On top of a centrifuge rotor's handle sits the button that frees the rotor from its drive. Users press it with a thumb or palm, often gloved, with up to 50 N.

Let the upper end of the lid screw be z = 0. A 5 mm rod comes up through it and ends in 8 mm of M4 thread. Its shoulder is at z = 7 at rest. The button must go down exactly 7 mm and then stop on the screw, not on the rod or the handle. A spring, 9.4 mm across, pushes up on it from inside the screw with 19 to 27 N.

Round the screw's end is a hexagon nut, 27.7 mm across its corners, with its top at z = -0.5. The handle's face is at z = -8.5. Fingers should not get caught between button and nut. The chamber leaves about 48 mm above z = 0. Yearly need: 800.

A small round part with one thread is turned from 6061-T6 bar, and anodised black to stand apart from the handle.

It is 34 mm across, enough for a gloved thumb. A skirt 8 mm deep hangs from it and at rest already covers the nut's top edge, so no finger gets between. The skirt's 29 mm bore clears the nut's corners by 0.65 mm a side.

The flat ceiling inside the skirt does three jobs: it seats on the rod's shoulder, takes the spring, and lands on the screw's end after 7 mm. At that point the skirt is still 0.5 mm above the handle, so the screw is the only stop.

Above the ceiling the button is solid for 13 mm. That takes in the whole 8 mm of the rod's threaded end. The blind hole leaves about 1.4 mm under the top, so no liquid enters. The top edge is rounded by 2 mm.

The model, in OpenSCAD:

```openscad
// Button, upright. Here z = 0 is the skirt's lower edge, which at rest lies 1 mm below the screw's upper end.

$fn = 96;

BUTTON_D = 34;
BUTTON_H = 21;
BUTTON_BORE = 29;
BUTTON_SKIRT = 8;
ROD_THREAD = 4;
ROD_PITCH = 0.7;
ROD_GRIP = 8;

eps = 0.01;

// Points of a quarter arc about (r, z), counterclockwise from angle start.
function arc(r, z, radius, start) =
    [for (i = [0 : $fn / 4])
        let (a = start + i * 360 / $fn)
        [r + radius * cos(a), z + radius * sin(a)]];

// Room of a drilled and tapped hole, down from z = 0.
module drilled(d, deep, thread, thread_deep) {
    rotate_extrude()
        polygon([
            [0, eps],
            [0, -deep - d / 2 / tan(59)],
            [d / 2, -deep],
            [d / 2, -thread_deep],
            [thread / 2, -thread_deep],
            [thread / 2, eps]
        ]);
}

// Half of a section through the axis, with rounded outside corners.
module button_section() {
    polygon(concat(
        [[0, BUTTON_SKIRT], [BUTTON_BORE / 2, BUTTON_SKIRT], [BUTTON_BORE / 2, 0]],
        arc(BUTTON_D / 2 - 1, 1, 1, -90),
        arc(BUTTON_D / 2 - 2, BUTTON_H - 2, 2, 0),
        [[0, BUTTON_H]]
    ));
}

module button() {
    difference() {
        rotate_extrude()
            button_section();
        translate([0, 0, BUTTON_SKIRT])
            rotate([180, 0, 0])
                drilled(ROD_THREAD - ROD_PITCH, ROD_GRIP + 2.6, ROD_THREAD, ROD_GRIP + 1.3);
    }
}

button();
```
